Rain that enters the side air intakes of an outdoor generator set must not run into the spill bund below, which has to keep its room for leaked fuel; a tray in the top of the welded steel base is to catch it and lead it out, 300 a year. Measured from the inner face of the base's end wall and from the top of the base, the tray lies between two side beams 1,052 mm apart, and drains through four openings in the end wall, 70 mm wide and 12 mm high, whose lower edges are 30.5 mm down, at 150 and 470 mm either side of the middle. Water drips from two upright splitter plates that reach 372 mm from the wall and end 4.5 mm above the base, and a flange of the end wall covers the first 57 mm.

The tray has to catch what drips from the splitters and shed it by gravity. It reaches 382 mm from the end wall, so the inside of its front lip stands 8.5 mm beyond the splitters' edges. The lip rises 12.5 mm above the sheet and ends level with the top of the base, clear of the splitters.

From the lip the floor falls 18 mm in 322 mm, about 3 degrees, to a level strip along the end wall. The top of that strip is flush with the lower edges of the four openings; any lower, and a pool would stay behind them.

The side beams serve as the tray's side walls, so it needs only two folds, and its ends are cut straight at 1,052 mm. It is 1.5 mm DC01 sheet, laser-cut and folded, since it carries only water. Plain steel can be welded into the base and painted with it, whereas zinc would burn off at the seams.

CAD program (CadQuery, mm):

```python
"""Plenum tray. Welded into the base under both intakes. It keeps their rain out of the bund, and falls to the four openings in the base's end wall.
The inner face of that wall is at x = 28, the top of the base at z = 0, and the middle between the side beams at y = 0"""

import math
import cadquery as cq

T = 1.5
TANK_T = 3
FRAME_T = 4
BEND_R = 3
LENGTH = 3500
PLENUM_X = 410
PLENUM_DROPS = (32, 14)
END_FLANGE = 60
BASE_HALF = 530
BASE_L = 3450
BASE_INNER = BASE_HALF - FRAME_T
MIDDLE = LENGTH / 2


def on_bend(centre, r, angle):
    """The point at an angle on a bend."""
    return centre[0] + r * math.cos(angle), centre[1] + r * math.sin(angle)


rear = MIDDLE - BASE_L / 2 + TANK_T
outer_r = BEND_R + T
slope = math.atan2(PLENUM_DROPS[0] - PLENUM_DROPS[1], PLENUM_X - rear - END_FLANGE)
down = -math.pi / 2
fall = down + slope  # square to the sloping floor

# Centres of the two bends
low = (rear + END_FLANGE - outer_r * math.tan(slope / 2), -PLENUM_DROPS[0] + outer_r)
high = (PLENUM_X - outer_r, -PLENUM_DROPS[1] + outer_r * math.tan(-fall / 2))

result = (
    cq.Workplane("XZ")
    # Underside
    .moveTo(rear, -PLENUM_DROPS[0])
    .lineTo(*on_bend(low, outer_r, down))
    .threePointArc(on_bend(low, outer_r, (down + fall) / 2), on_bend(low, outer_r, fall))
    .lineTo(*on_bend(high, outer_r, fall))
    .threePointArc(on_bend(high, outer_r, fall / 2), on_bend(high, outer_r, 0))
    .lineTo(PLENUM_X, 0)
    # Upper side
    .lineTo(PLENUM_X - T, 0)
    .lineTo(*on_bend(high, BEND_R, 0))
    .threePointArc(on_bend(high, BEND_R, fall / 2), on_bend(high, BEND_R, fall))
    .lineTo(*on_bend(low, BEND_R, fall))
    .threePointArc(on_bend(low, BEND_R, (down + fall) / 2), on_bend(low, BEND_R, down))
    .lineTo(rear, -PLENUM_DROPS[0] + T)
    .close()
    .extrude(BASE_INNER, both=True)
)
```
